Behind the cover of a small quadcopter stands a slim fin, there for its looks, that rises toward its tip. It is pushed in from behind, must not shake out in a crash, and comes out only when someone reaches inside the open cover. It enters a slot 2.2 mm wide and 0.86 mm high, whose inner end face, with open space beyond and beside it, is the datum; 4 mm behind that face the slot's floor steps down by 0.5 mm. The slot's roof runs level for only 1.6 mm behind the face, then slopes up and ends before the step, which leaves the blade free to rise. The yearly number is 50,000.

Holding from behind and releasing from inside suggests a forked tongue with square barbs. Nylon stands the bending, and the fin is moulded lying flat, with the parting through the middle of tongue and blade.

The tongue is 2.1 mm wide and 0.9 mm thick, a light squeeze in the 0.86 mm slot, so it does not rattle. A 0.9 mm slit, 4.6 mm long, leaves two 0.6 mm prongs. Each carries a barb 0.4 mm proud that snaps out past the slot's end face with 0.15 mm to spare. To pass the slot a prong bends 0.35 mm over about 3.4 mm, a strain of 1.5 x 0.6 x 0.35 / 3.4², just under 3%. Pinching the prongs from inside frees it.

A 0.4 mm heel underneath meets the step in the floor and stops the push. Behind it the blade rises 2.1 mm and narrows to 1.2 mm at the tip.

CAD program (build123d, mm):

```python
"""Tail fin, placed as on the quadcopter: +y points to the rear, z up. The slot's inner end face lies at y = 10, the level part of its roof at z = 28.7."""

from functools import cache
from build123d import *

TRIM_T = 0.9
FIN_ROOT, FIN_TIP, FIN_W = (14, 28.7), (20.8, 30.8), (2.1, 1.2)  # y and z of its upper face
PEG_CORNER = 0.25
BARB_L = 1.4
FIN_SLIT, FIN_BARB, FIN_HEEL = 0.9, 0.4, 0.4  # the fin's tongue is a sprung fork, and goes in up to a heel underneath
FIN_CROTCH, FIN_FLARE, FIN_ROOM = 13.2, 0.15, 0.15  # the y at which the slit ends, how far each prong's tip stands back from it, and the room past the barbs
FIN_CATCH = 10


def mirrored(half):
    """A whole outline from its +x half, which begins and ends on the centre line."""
    return [*half, *[(-x, y) for x, y in half[-2:0:-1]]]


@cache
def make_tail_fin():
    """A thin blade that rises from the slot in the tail. Its forked tongue lies hidden in the slot, and a barb on each prong holds it until they are pinched from inside."""
    (root, top), (tip, tip_top), half = FIN_ROOT, FIN_TIP, FIN_W[0] / 2
    nose, catch = FIN_CATCH - BARB_L, FIN_CATCH - FIN_ROOM
    with BuildPart() as fin:
        with BuildSketch(Plane.YZ):
            Polygon((nose, top - TRIM_T), (root, top - TRIM_T), (root, top - TRIM_T - FIN_HEEL), (tip, tip_top - TRIM_T), FIN_TIP, FIN_ROOT, (nose, top), align=None)
        extrude(amount=FIN_W[0], both=True)
        with BuildSketch() as plan:
            Polygon(*mirrored([(0, nose), (half - PEG_CORNER + FIN_FLARE, nose), (half + FIN_BARB, catch - PEG_CORNER), (half + FIN_BARB, catch), (half, catch),
                               (half, root), (FIN_W[1] / 2, tip), (0, tip)]), align=None)
            fillet(plan.vertices().group_by(Axis.Y)[-1].filter_by(lambda v: abs(v.X) > 0), PEG_CORNER)
            with Locations((0, nose)):
                SlotOverall(2 * (FIN_CROTCH - nose), FIN_SLIT, rotation=90, mode=Mode.SUBTRACT)
            Polygon(*mirrored([(0, nose), (FIN_SLIT / 2 + FIN_FLARE, nose), (FIN_SLIT / 2, catch), (0, catch)]), align=None, mode=Mode.SUBTRACT)
        extrude(amount=tip_top, mode=Mode.INTERSECT)
    return fin.part


result = make_tail_fin()
```
